This piece carries motor, gears and sensor of a small indoor robot servo. x runs along the centreline from mid-case; heights count from the servo's underside.
- Covers, 35.8 × 19.6, meet it at 4.9 and 17.3. The upper one must not shift. Four 1.4 screws pass at (±15.8, ±7.7).
- Output, x 9.0: ball bearing 8 × 2, at 10.0 to 12.0. A dog on the gear (radius 4.4 to 6.4, 20 degrees wide, underside 13.45), pointing to −x at mid-travel, must stop 158 degrees each way.
- Centre pin bush, x −0.4: 4.5 across, 52 N.
- Motor, x −7.9: 16 across, face at 10.7, 4.0 pilot, two screws 10 apart; pinion up to 13.1. A wheel reaches it from +x at 12.2 to 13.0.
- Above it, a 1.2 pin from 14.2, 13 N; its gear, hollow 6.4, runs at 15.7.
- Potentiometer, x 9.0: 11 across, 6.95 to 9.05, with a tail 6.0 wide out to x 15.5; ears 6.95 to 7.65, their screws at (5.8, 6.4), (12.2, −6.4).
- Board top 5.4; screws at (1.6, ±6.6).
- Centres at most 0.07 short.
- 20,000 a year.

All the axes must keep their distances, so their lower seats belong in one moulding. Glass-filled nylon is light and stiff, and 20,000 a year pays for the tool.

A 1.3 mm deck divides the case and is cored from both sides. It holds the bush's hole and, thickened there, the bearing seat, 0.05 under the ring. The pin above the motor has to stand over a turning pinion, so a 5.8 mm hood bridges it. The hood is cut open toward +x for the wheel and fits the gear's hollow with 0.3 mm a side. A 4.0 mm boss on top holds the pin over 1.5 mm and ends at 15.7, where the gear runs.

The screws' 1.6 mm holes leave play, so two tapered spigots on opposite sides locate the upper cover. Lips 0.5 mm thick close both seams.

A lug 24 degrees wide rises from the deck: 180 − 10 − 12 gives the 158-degree stop. Below the deck, a round pocket takes the motor and another the potentiometer, and bosses and ribs carry the board.

CAD program (CadQuery, mm):

```python
"""Middle case."""

import math
import cadquery as cq

CASE_L = 35.8
CASE_W = 19.6
CORNER_R = 3.0
LOWER_SEAM, UPPER_SEAM = 4.9, 17.3
BAND_INSET = 0.05  # the middle band stands back from the covers
DRAFT = 0.6
WALL = 1.2
RIB = 0.9
TONGUE_T, TONGUE_H = 0.5, 0.7  # lips at both seams
TONGUE_SIDE_L, TONGUE_END_L = 22.0, 9.0
PLAY = 0.1  # a side, in mouldings
LEAD_IN, THIN_LEAD_IN, BREAK = 0.3, 0.2, 0.1  # the thin one where a wall has no room for more
INSIDE_R = 0.3  # where walls and bosses meet a floor
MERGE = 0.3  # ribs run this far into their walls
OUTPUT_X = 9.0
SPIGOT_D, SPIGOT_H, SPIGOT_TAPER, SPIGOT_X, SPIGOT_Y = 1.6, 1.8, 2, 13.2, 7.9
SPIGOT_POST_R = 1.2
SPIGOTS = [(side * SPIGOT_X, side * SPIGOT_Y) for side in (1, -1)]
SENSOR_SCREW = (1.4, 3.5, 2.5, 0.5)
BOARD_SCREW = (1.4, 4.0, 2.5, 0.5)
SCREW_INSET = 2.1
CORNERS = [(i * (CASE_L / 2 - SCREW_INSET), j * (CASE_W / 2 - SCREW_INSET)) for i in (-1, 1) for j in (-1, 1)]
CLEAR_D, PILOT_D, POST_R, SCREW_BOSS_W, TIP_ROOM = 1.6, 1.2, 1.7, 2.9, 0.5
STAGES = {1: (0.3, 9, 41), 2: (0.3, 11, 39), 3: (0.3, 11, 39), 4: (0.4, 11, 36)}
SHIFT = 0.45  # pinions out, wheels in
CENTRES = {n: m * (pinion + wheel) / 2 for n, (m, pinion, wheel) in STAGES.items()}
CENTRE_X = OUTPUT_X - CENTRES[4]  # pin of the first and third gear
MOTOR_X = CENTRE_X - CENTRES[1]  # motor, and above it the pin of the second gear
DECK_TOP, DECK_T = 12.0, 1.3
DECK_UNDER = DECK_TOP - DECK_T
GAP = 0.2  # between faces that pass each other
WHEEL_GAP = 0.3  # between wheels; end play and rocking on the pins leave 0.12 of it
FIRST_Z, FIRST_FACE = DECK_TOP + GAP, 0.8
SECOND_Z, SECOND_FACE = FIRST_Z + FIRST_FACE + WHEEL_GAP, 1.0
OUTPUT_Z, OUTPUT_FACE = SECOND_Z + SECOND_FACE + WHEEL_GAP, 2.4
THIRD_Z = OUTPUT_Z + OUTPUT_FACE + WHEEL_GAP
CUP_TOP = THIRD_Z - WHEEL_GAP
CUP_ROOF_T = 1.3
FAR_PIN = (1.2, 8.0)
DECK_BUSH_D = 4.5
HOOD_D, HOOD_CEILING, HOOD_TOP = 5.8, 13.4, 14.2
HOOD_BOSS_D, HOOD_BOSS_TOP = 4.0, CUP_TOP - CUP_ROOF_T
LOWER_BEARING = (4.0, 8.0, 2.0)
SEAT_FLOOR, SEAT_TIGHT = 0.8, 0.05  # the moulded seats are this much under the rings
LOWER_BEARING_Z = DECK_TOP - LOWER_BEARING[2]
LOWER_HOLE_D = 6.0
STOP_FROM_R = 4.4
STOP_LUG_ANGLE = 24
MOTOR_D = 16.0
MOTOR_PILOT_D = 4.0
MOTOR_SCREW_PITCH = 10.0
MOTOR_SCREWS = [(MOTOR_X, side * MOTOR_SCREW_PITCH / 2) for side in (1, -1)]
POCKET_R = MOTOR_D / 2 + PLAY
POCKET_FROM_X, CHEEK_TO_X = MOTOR_X - 3.0, MOTOR_X + 5.0  # the pocket's wall runs into the sides between these
POT_D = 11.0
POT_H = 2.1
POT_ROOM = 0.15  # round it and over it, in its pocket
POT_TAIL_L, POT_TAIL_W, POT_EAR_T = 6.5, 6.0, 0.7
POT_TOP = LOWER_BEARING_Z - SEAT_FLOOR - POT_ROOM
POT_Z = POT_TOP - POT_H
POT_EAR_X, POT_EAR_Y = 3.2, 6.4
POT_EARS = [(-side * POT_EAR_X, side * POT_EAR_Y) for side in (1, -1)]
POT_SCREWS = [(OUTPUT_X + x, y) for x, y in POT_EARS]
BOARD_T, BOARD_Z = 1.0, 4.4
BOARD_TOP = BOARD_Z + BOARD_T
BOARD_SCREWS = [(1.6, side * 6.6) for side in (1, -1)]
REST_PITCH, REST_REACH = 9.0, 0.7


def level(z, x=0.0):
    return cq.Workplane("XY", origin=(x, 0, z))


def cone(z, x, bottom_r, top_r, height):
    return cq.Workplane(obj=cq.Solid.makeCone(bottom_r, top_r, height, cq.Vector(x, 0, z)))


def rim(body, d, z):
    """The circular edges of diameter d at height z."""
    circles = body.edges("%CIRCLE").vals()
    return [e for e in circles if abs(2 * e.radius() - d) < 0.01 and abs(e.Center().z - z) < 0.01]


def floor_edges(body, z):
    """The border of the largest flat face at height z."""
    flats = [f for f in body.faces("|Z").vals() if abs(f.Center().z - z) < 0.01]
    return max(flats, key=lambda f: f.Area()).outerWire().Edges()


def tip_d(module, teeth, shift):
    return module * (teeth + 2 + 2 * shift)


def polar(r, degrees):
    return r * math.cos(math.radians(degrees)), r * math.sin(math.radians(degrees))


def room_plan(post_r, spigots=()):
    """What the walls, the four screw posts and the spigots' posts leave free."""
    plan = cq.Sketch().rect(CASE_L - 2 * WALL, CASE_W - 2 * WALL)
    plan = plan.push(CORNERS).circle(post_r, mode="s")
    for x, y in spigots:
        end = math.copysign(CASE_L / 2, x)
        plan = plan.push([(end, y)]).slot(2 * abs(end - x), 2 * SPIGOT_POST_R, mode="s")
    return plan.reset().clean().vertices().fillet(0.5).reset()


def spigot_r(height):
    return SPIGOT_D / 2 - height * math.tan(math.radians(SPIGOT_TAPER))


def tongues(z):
    """The four lips along the inner edge of the walls."""
    return (
        level(z)
        .rarray(1, CASE_W - 2 * WALL + TONGUE_T, 1, 2)
        .rect(TONGUE_SIDE_L, TONGUE_T)
        .rarray(CASE_L - 2 * WALL + TONGUE_T, 1, 2, 1)
        .rect(TONGUE_T, TONGUE_END_L)
        .extrude(TONGUE_H)
    )


def tongue_tips(body, z):
    """The outer edges of the lips' free ends, at height z."""
    x, y = CASE_L / 2 - WALL + TONGUE_T, CASE_W / 2 - WALL + TONGUE_T
    ends = [e for e in body.edges("%LINE").vals() if abs(e.Center().z - z) < 0.01]
    return [e for e in ends if abs(abs(e.Center().x) - x) < 0.01 or abs(abs(e.Center().y) - y) < 0.01]


def screw_boss_plan(places):
    """Screw bosses that run into the side walls."""
    plan = cq.Sketch().push(places).circle(SCREW_BOSS_W / 2)
    for x, y in places:
        end = math.copysign(CASE_W / 2 - WALL + MERGE, y)
        plan = plan.push([(x, (y + end) / 2)]).rect(SCREW_BOSS_W, abs(end - y))
    return plan.reset().clean()


def pot_wall_plan():
    """The wall round the potentiometer with the bosses of its ears, tied to the motor pocket under the deck bush."""
    tie_l = OUTPUT_X - MOTOR_X - POCKET_R - RIB / 2
    return (
        screw_boss_plan(POT_SCREWS)
        .push([(OUTPUT_X, 0)])
        .circle(POT_D / 2 + RIB)
        .push([(OUTPUT_X + POT_TAIL_L / 2, 0)])
        .rect(POT_TAIL_L, POT_TAIL_W + 2 * RIB)
        .push([(OUTPUT_X - tie_l / 2, 0)])
        .rect(tie_l, 2 * RIB)
        .reset()
        .clean()
    )


def sector(from_r, to_r, angle):
    """The corners of a stop with radial flanks."""
    corners = ((from_r, -1), (to_r, -1), (to_r, 1), (from_r, 1))
    return [polar(r, side * angle / 2) for r, side in corners]


def window():
    """Opening under the hood: the motor's pilot, and the first wheel's way to the pinion."""
    module, _, teeth = STAGES[1]
    from_x = CENTRE_X - tip_d(module, teeth, -SHIFT) / 2 - GAP
    reach = HOOD_D / 2 + INSIDE_R + BREAK
    height = HOOD_CEILING - DECK_UNDER
    way = level(DECK_UNDER, from_x).box(MOTOR_X + reach - from_x, 2 * reach, height, centered=(False, True, False))
    return way.union(level(DECK_UNDER, MOTOR_X).circle((MOTOR_PILOT_D + PLAY) / 2).extrude(height))


def motor_wall(z):
    """The motor pocket's wall, from side to side of the case."""
    side_y = (CASE_W - 2 * WALL + RIB) / 2
    wall_r = POCKET_R + RIB
    cheek_y = math.sqrt(wall_r**2 - (CHEEK_TO_X - MOTOR_X) ** 2)
    return (
        level(z)
        .moveTo(POCKET_FROM_X, -side_y)
        .lineTo(CHEEK_TO_X, -side_y)
        .lineTo(CHEEK_TO_X, -cheek_y)
        .threePointArc((MOTOR_X + wall_r, 0), (CHEEK_TO_X, cheek_y))
        .lineTo(CHEEK_TO_X, side_y)
        .lineTo(POCKET_FROM_X, side_y)
        .close()
        .extrude(DECK_UNDER - z, taper=-DRAFT)
    )


seat_d = LOWER_BEARING[1] - SEAT_TIGHT
pocket_z, ear_z, lip_z = BOARD_TOP + GAP, POT_Z + POT_EAR_T, LOWER_SEAM - TONGUE_H
lean = (DECK_UNDER - pocket_z) * math.tan(math.radians(DRAFT))

# walls, deck and lips
outline = (
    cq.Sketch()
    .rect(CASE_L - 2 * BAND_INSET, CASE_W - 2 * BAND_INSET)
    .vertices()
    .fillet(CORNER_R - BAND_INSET)
    .reset()
)
case = level(LOWER_SEAM).placeSketch(outline).extrude(UPPER_SEAM - LOWER_SEAM, taper=DRAFT)
case = case.cut(
    level(UPPER_SEAM).placeSketch(room_plan(POST_R, SPIGOTS)).extrude(-(UPPER_SEAM - DECK_TOP), taper=DRAFT)
)
case = case.cut(level(LOWER_SEAM).placeSketch(room_plan(POST_R)).extrude(DECK_UNDER - LOWER_SEAM, taper=DRAFT))
case = case.newObject(floor_edges(case, DECK_TOP) + floor_edges(case, DECK_UNDER)).fillet(INSIDE_R)
case = case.union(tongues(UPPER_SEAM)).union(tongues(lip_z))
case = case.newObject(tongue_tips(case, UPPER_SEAM + TONGUE_H) + tongue_tips(case, lip_z)).chamfer(THIN_LEAD_IN)

# spigots
spigot = (
    cq.Workplane("XZ")
    .moveTo(0, 0)
    .lineTo(SPIGOT_D / 2, 0)
    .lineTo(spigot_r(SPIGOT_H - LEAD_IN), SPIGOT_H - LEAD_IN)
    .lineTo(spigot_r(SPIGOT_H) - LEAD_IN, SPIGOT_H)
    .lineTo(0, SPIGOT_H)
    .close()
    .revolve(360, (0, 0, 0), (0, 1, 0))
)
for x, y in SPIGOTS:
    case = case.union(spigot.translate((x, y, UPPER_SEAM)))

# motor pocket
case = case.union(motor_wall(pocket_z))
case = case.union(
    level(pocket_z, MOTOR_X - POCKET_R - MERGE).rect(RIB + MERGE, 2 * RIB).extrude(DECK_UNDER - pocket_z)
)
case = case.cut(cone(pocket_z, MOTOR_X, POCKET_R + lean, POCKET_R, DECK_UNDER - pocket_z))
case = case.cut(cone(pocket_z, MOTOR_X, POCKET_R + LEAD_IN, POCKET_R, LEAD_IN))
case = case.cut(level(DECK_UNDER).pushPoints(MOTOR_SCREWS).circle(CLEAR_D / 2).extrude(DECK_T))

# hood over the motor pinion with the far pin's boss, and the deck bush's seat
case = case.union(level(DECK_TOP, MOTOR_X).circle(HOOD_D / 2).extrude(HOOD_TOP - DECK_TOP))
case = case.union(level(DECK_TOP, MOTOR_X).circle(HOOD_BOSS_D / 2).extrude(HOOD_BOSS_TOP - DECK_TOP))
case = case.newObject(rim(case, HOOD_D, DECK_TOP) + rim(case, HOOD_BOSS_D, HOOD_TOP)).fillet(INSIDE_R)
case = case.cut(window())
case = case.cut(level(HOOD_TOP, MOTOR_X).circle(FAR_PIN[0] / 2).extrude(HOOD_BOSS_TOP - HOOD_TOP))
case = case.cut(level(DECK_UNDER, CENTRE_X).circle(DECK_BUSH_D / 2).extrude(DECK_T))
case = case.newObject(rim(case, FAR_PIN[0], HOOD_BOSS_TOP)).chamfer(THIN_LEAD_IN)
case = case.newObject(rim(case, DECK_BUSH_D, DECK_TOP)).chamfer(BREAK)

# stop lug
lug = sector(STOP_FROM_R, CASE_L / 2 - WALL + MERGE - OUTPUT_X, STOP_LUG_ANGLE)
case = case.union(level(DECK_TOP, OUTPUT_X).polyline(lug).close().extrude(OUTPUT_Z - WHEEL_GAP - DECK_TOP))

# keyed pocket of the potentiometer, and the bosses that its ears lie on
case = case.union(level(ear_z).placeSketch(pot_wall_plan()).extrude(DECK_UNDER - ear_z, taper=-DRAFT))
pot = level(POT_Z, OUTPUT_X).circle(POT_D / 2 + POT_ROOM).extrude(POT_H + POT_ROOM)
pot = pot.union(
    level(POT_Z, OUTPUT_X).box(
        POT_TAIL_L + POT_ROOM, POT_TAIL_W + 2 * POT_ROOM, POT_H + POT_ROOM, centered=(False, True, False)
    )
)
case = case.cut(pot)
case = case.cut(cone(ear_z, OUTPUT_X, POT_D / 2 + POT_ROOM + THIN_LEAD_IN, POT_D / 2, POT_ROOM + THIN_LEAD_IN))
case = case.cut(level(POT_Z).pushPoints(POT_SCREWS).circle(PILOT_D / 2).extrude(SENSOR_SCREW[1] + TIP_ROOM))

# seat of the lower bearing
case = case.cut(level(LOWER_BEARING_Z, OUTPUT_X).circle(seat_d / 2).extrude(DECK_TOP - LOWER_BEARING_Z))
case = case.cut(level(LOWER_BEARING_Z, OUTPUT_X).circle(LOWER_HOLE_D / 2).extrude(-SEAT_FLOOR))
case = case.newObject(rim(case, seat_d, DECK_TOP)).chamfer(LEAD_IN)

# bosses and rests of the board
case = case.union(
    level(BOARD_TOP).placeSketch(screw_boss_plan(BOARD_SCREWS)).extrude(DECK_UNDER - BOARD_TOP, taper=-DRAFT)
)
case = case.union(
    level(BOARD_TOP, CASE_L / 2 - WALL - (REST_REACH - MERGE) / 2)
    .rarray(1, REST_PITCH, 1, 2)
    .rect(REST_REACH + MERGE, RIB)
    .extrude(DECK_UNDER - BOARD_TOP, taper=-DRAFT)
)
case = case.cut(level(BOARD_Z).pushPoints(BOARD_SCREWS).circle(PILOT_D / 2).extrude(BOARD_SCREW[1] + TIP_ROOM))
case = case.newObject(rim(case, PILOT_D, ear_z) + rim(case, PILOT_D, BOARD_TOP)).chamfer(THIN_LEAD_IN)
case = case.cut(level(LOWER_SEAM).pushPoints(CORNERS).circle(CLEAR_D / 2).extrude(UPPER_SEAM - LOWER_SEAM))

result = case
```
